A folding drone's rear arm turns on this shaft, which itself stands still in a steel bracket. Measure from the face on which the arm's cam plate bears. Inboard, the bracket begins 1 mm away, with a 4 mm reamed bore 5.3 mm deep and a 1.5 mm cross pin 3.65 mm from the datum. Outboard come the cam plate and a sliding cam, with bores of 4 and 4.02 mm; the cam is kept from turning by a 1.5 x 6.8 mm needle 5.8 mm out. A spring of about 33 N follows, then a bush 1 mm thick with a 3 mm bore at 12.3 mm, held by a 2.3 mm DIN 6799 clip. The arm's closed end leaves 14.7 mm. In a bad landing the bush presses sideways with about 250 N, and the cam plate the other way with about 1,000 N. The hinge is greased and works in dust; 40,000 shafts a year.

Landing load decides the material. 250 N at the bush, 7 mm beyond the needle's hole, bends the shaft there with about 1.7 N m. With the hole cut through a 4 mm shaft, some 2.3 mm³ of section modulus is left, so the stress is about 750 MPa. That calls for hardened steel. I take stainless 420, turned from bar, cross-drilled while soft, then hardened and ground.

The running diameter is 3.97 mm, 0.03 under the bores of bracket and cam plate and 0.05 under the cam's. A collar of 6.4 x 1 mm sits between bracket and cam plate and fixes the shaft's depth. The needle's hole is 1.495 mm, reamed while soft. A hole of 1.48 mm would be too tight: 0.02 mm of grip on a 1.5 mm needle pulls about 1,500 MPa round the hole, about all that hardened 420 bears, before any landing. With 0.005 mm the grip costs about 400 MPa, and the needle still presses in and needs no other fixing. The cross pin's hole runs parallel to it, which lets both be drilled in one setting.

Beyond the spring the shaft steps down to 2.97 mm for the bush, and ends just past the clip's groove. It is 20.9 mm long.

The part in FreeCAD (millimetres):

```python
"""Rear hinge shaft. z points outboard; z = 0 lies 3.5 mm outboard of the face on which the cam plate bears."""

import math
import FreeCAD as App
import Part
from FreeCAD import Vector

REAR_FOLD = 173
PLATE_T = 1.5
SPIGOT_L = 2
HINGE_D, HINGE_PLAY, CAM_H = 4, 0.03, 3
CAM_D, CAM_FLANK = 7.4, 40
KEY_D, KEY_L, KEY_GRIP = 1.5, 6.8, 0.005  # a needle roller, DIN 5402: the cam can turn 0.3 degrees on it
HINGE_OVER = (180 - REAR_FOLD) / 2  # the cam's grooves lie this far past the stops, so that it presses the arm onto them
CAM_LIFT = round(CAM_D / 2 * math.radians(HINGE_OVER) * math.tan(math.radians(CAM_FLANK)), 2)
HINGE_SPRING = (6.8, 0.9, 5.6, 7.7, 2)
COLLAR = 1
HINGE_END = 5.3
CROSS_PIN_D, CROSS_HOLE = 1.5, 2.65  # from the collar; a coiled pin leaves no play
WASHER_Z = CAM_LIFT + CAM_H + HINGE_SPRING[2]
WASHER, STUB_D = (7.7, 3, 1), 3
SMALL_CLIP, CLIP_T = (2.3, 6), 0.6  # groove and outside, DIN 6799


def hinge_shaft_profile():
    """From the tail over the collar to the clip's groove; a rear shaft steps down for its bush."""
    r, stub, groove = (HINGE_D - HINGE_PLAY) / 2, (STUB_D - HINGE_PLAY) / 2, SMALL_CLIP[0] / 2
    collar, clip = -PLATE_T - SPIGOT_L, WASHER_Z + WASHER[2]
    tip = collar - COLLAR - HINGE_END
    return [(0, tip), (r - 0.3, tip), (r, tip + 0.3), (r, collar - COLLAR), (3.2, collar - COLLAR), (3.2, collar), (r, collar),
            (r, WASHER_Z - 0.3), (stub, WASHER_Z - 0.3),
            (stub, clip - 0.05), (groove, clip - 0.05), (groove, clip + CLIP_T), (stub, clip + CLIP_T),
            (stub, clip + CLIP_T + 0.5), (stub - 0.2, clip + CLIP_T + 0.7), (0, clip + CLIP_T + 0.7)]


def make_hinge_shaft():
    points = [Vector(x, 0, z) for x, z in hinge_shaft_profile()]
    profile = Part.Face(Part.makePolygon(points + points[:1]))
    shaft = profile.revolve(Vector(0, 0, 0), Vector(0, 0, 1), 360)
    cross_hole_z = -PLATE_T - SPIGOT_L - COLLAR - CROSS_HOLE
    key_z = CAM_LIFT + CAM_H - KEY_D / 2 - 0.1
    cross_hole = Part.makeCylinder(CROSS_PIN_D / 2, 8, Vector(-4, 0, cross_hole_z), Vector(1, 0, 0))
    key_hole = Part.makeCylinder((KEY_D - KEY_GRIP) / 2, 8, Vector(-KEY_L / 2, 0, key_z), Vector(1, 0, 0))
    return shaft.cut(cross_hole).cut(key_hole)


result = make_hinge_shaft()
Part.show(result)
```
